- Carries two ultrasonic sensors under the lower tray of a waiter robot, where they watch for table edges and people ahead.
- Datum: robot centreline, 110 behind the tray's front edge; x sideways.
- The tray is 450 wide. Its frame offers two M4 studs, pointing down, at x = ±187. With the bar against the frame, the tray's floor lies 2 above it.
- Sensors: 42 × 12 × 20, 18 g each, hung below, looking forward with a 60° beam from faces 10 ahead of their middle. Each has two M3 threads 32 apart in its top.
- Together they must see the tray's full width from 120 ahead of its front edge.
- It must come off without loosening the tray.
- Damp air, wiping, vibration from tile joints. 200 a year.

The beams place the sensors. At x = ±125 each beam spreads 30° to either side. The beams start at the sensors' faces, 10 mm ahead of the bar's middle and so 100 mm behind the tray's edge. The two meet 125 / tan 30° = 217 mm ahead of the faces, 117 mm beyond the edge. Outward, each reaches the tray's corner line at x = 225 after 173 mm, 73 mm beyond the edge. The full width is therefore covered within the distance asked, with 3 mm to spare.

The bar itself is a flat strip of 5052 aluminium, 398 × 24 × 3 mm, cut by laser with no bends. It needs no coating in damp air, and two sensors of 18 g hardly load it. Its ends run 12 mm past the studs and are rounded to 6 mm, since hands wipe there.

Two 4.5 mm holes go over the studs. Four of 3.4 mm, 16 mm to each side of the sensors' centres, take their M3 screws from above. These have button heads, 1.65 mm high, which clear the tray's floor 2 mm above the bar; cap heads, 3 mm high, would foul it. Two nuts free the bar, and the tray stays put.

The part in CadQuery (millimetres):

```python
"""Sonar bar."""

import cadquery as cq

SENSOR_T = 3
LOWER_SCREWS = (187, 105)
SONAR_BAR = (398, 24)
TRAY_SONAR_X = 125
CLEAR = {3: 3.4, 4: 4.5, 5: 5.5, 6: 6.6, 8: 9}

TRAY_SONARS = [(s * TRAY_SONAR_X, 0) for s in (1, -1)]
TRAY_SONAR_SCREWS = [(x + offset, y) for x, y in TRAY_SONARS for offset in (-16, 16)]

result = (
    cq.Workplane("XY")
    .rect(*SONAR_BAR)
    .extrude(SENSOR_T)
    .edges("|Z")
    .fillet(6)
    .faces(">Z")
    .workplane(origin=(0, 0, SENSOR_T))
    .pushPoints([(s * LOWER_SCREWS[0], 0) for s in (1, -1)])
    .hole(CLEAR[4])
    .faces(">Z")
    .workplane(origin=(0, 0, SENSOR_T))
    .pushPoints(TRAY_SONAR_SCREWS)
    .hole(CLEAR[3])
)
```
